Each axis of a robot's camera head is turned by a worm that must also hold it still without power. The mating bronze wheel is bought: module 0.8, 20° pressure angle, 50 teeth, right hand, throated for a single-start worm of 12.8 mm pitch diameter, at 26.44 mm between axes. A clutch limits the wheel to 5.5 N m. Along the worm from the mesh point, a 6 × 15 × 5 bearing starts 16.5 mm toward the motor and an 8 × 16 × 5 bearing 16.5 mm the other way. A coupling with a 6 mm bore grips the shaft from 24 to 31 mm on the motor side. An adjusting ring presses on the far bearing's outer ring, and the worm goes in through that bearing's 16 mm seat. Make 240 a year, to run in grease.

At 5.5 N m the wheel pushes the worm along its axis with 5.5/0.020 = 275 N, in either direction, so both bearings need shoulders. I turn worm and shaft in one piece from 16MnCr5. Its flanks are case-hardened and polished to run on bronze, and its journals are ground.

One start on 12.8 mm gives a lead angle of 3.6°. Friction of 0.1 corresponds to 5.7°, so the head can't drive it back.

The thread is 18 mm long, against about 16 mm of contact with the wheel. Its 14.4 mm outside passes the 16 mm seat. The necks are 8 and 10 mm, both below the 10.8 mm root, so the threading tool runs out freely, and each makes a 1 mm shoulder for its bearing.

The 6 mm journal runs on to 31 mm for the coupling. The far end stops 0.3 mm inside its bearing and stays clear of the adjusting ring.

The model, in CadQuery:

```python
"""Worm."""

import math
import cadquery as cq

NEAR_BEARING = (6, 15, 5)
FAR_BEARING = (8, 16, 5)
MODULE = 0.8
WORM_PITCH_D = 12.8
WORM_HALF = 9
WORM_SHOULDER = 16.5
WORM_STUB = 31
LEAD_ANGLE = math.degrees(math.asin(MODULE / WORM_PITCH_D))
WORM_LEAD = math.pi * MODULE / math.cos(math.radians(LEAD_ANGLE))


def tan(degrees):
    return math.tan(math.radians(degrees))


def profile(*points):
    """The half section of a turned piece as (radius, z); a third figure chamfers that corner."""
    out = []
    for before, p, after in zip(points[-1:] + points[:-1], points, points[1:] + points[:1]):
        for q in (before, after) if len(p) > 2 else (None,):
            share = p[2] / math.dist(p[:2], q[:2]) if q else 0
            out.append(tuple(a + (b - a) * share for a, b in zip(p[:2], (q or p)[:2])))
    return out


WORM_R, WORM_ROOT = WORM_PITCH_D / 2 + MODULE, WORM_PITCH_D / 2 - 1.25 * MODULE
WORM_SEATS = WORM_SHOULDER + FAR_BEARING[2]  # to the back of each bearing
WORM_END, WORM_GAP = WORM_SEATS - 0.3, WORM_LEAD / 2 - 2.5 * MODULE * tan(20)
NEAR_NECK, FAR_NECK = NEAR_BEARING[0] / 2 + 1, FAR_BEARING[0] / 2 + 1


def worm_blank(stock=0.0):
    """With stock, the journals are left that much over for grinding."""
    near, far = NEAR_BEARING[0] / 2 + stock, FAR_BEARING[0] / 2 + stock
    return profile((0, -WORM_STUB), (near, -WORM_STUB, 0.4), (near, -WORM_SHOULDER), (NEAR_NECK, -WORM_SHOULDER), (NEAR_NECK, -WORM_HALF, 0.8), (WORM_R, -WORM_HALF), (WORM_R, WORM_HALF),
                   (FAR_NECK, WORM_HALF), (FAR_NECK, WORM_SHOULDER), (far, WORM_SHOULDER), (far, WORM_END, 0.4), (0, WORM_END))


def make_worm():
    """Single start, right hand, 20 degree flanks."""
    flank = (WORM_R + 0.2 - WORM_ROOT) * tan(20)
    helix = cq.Wire.makeHelix(WORM_LEAD, WORM_LEAD, WORM_PITCH_D / 2)
    turn = (
        cq.Workplane("XZ")
        .polyline([(WORM_ROOT, -WORM_GAP / 2), (WORM_R + 0.2, -WORM_GAP / 2 - flank), (WORM_R + 0.2, WORM_GAP / 2 + flank), (WORM_ROOT, WORM_GAP / 2)])
        .close()
        .sweep(cq.Workplane(obj=helix), isFrenet=True)
    )
    worm = cq.Workplane("XZ").polyline(worm_blank()).close().revolve(360, (0, 0, 0), (0, 1, 0))
    for k in range(-4, 4):
        worm = worm.cut(turn.translate((0, 0, k * WORM_LEAD)))
    return worm


result = make_worm()
```
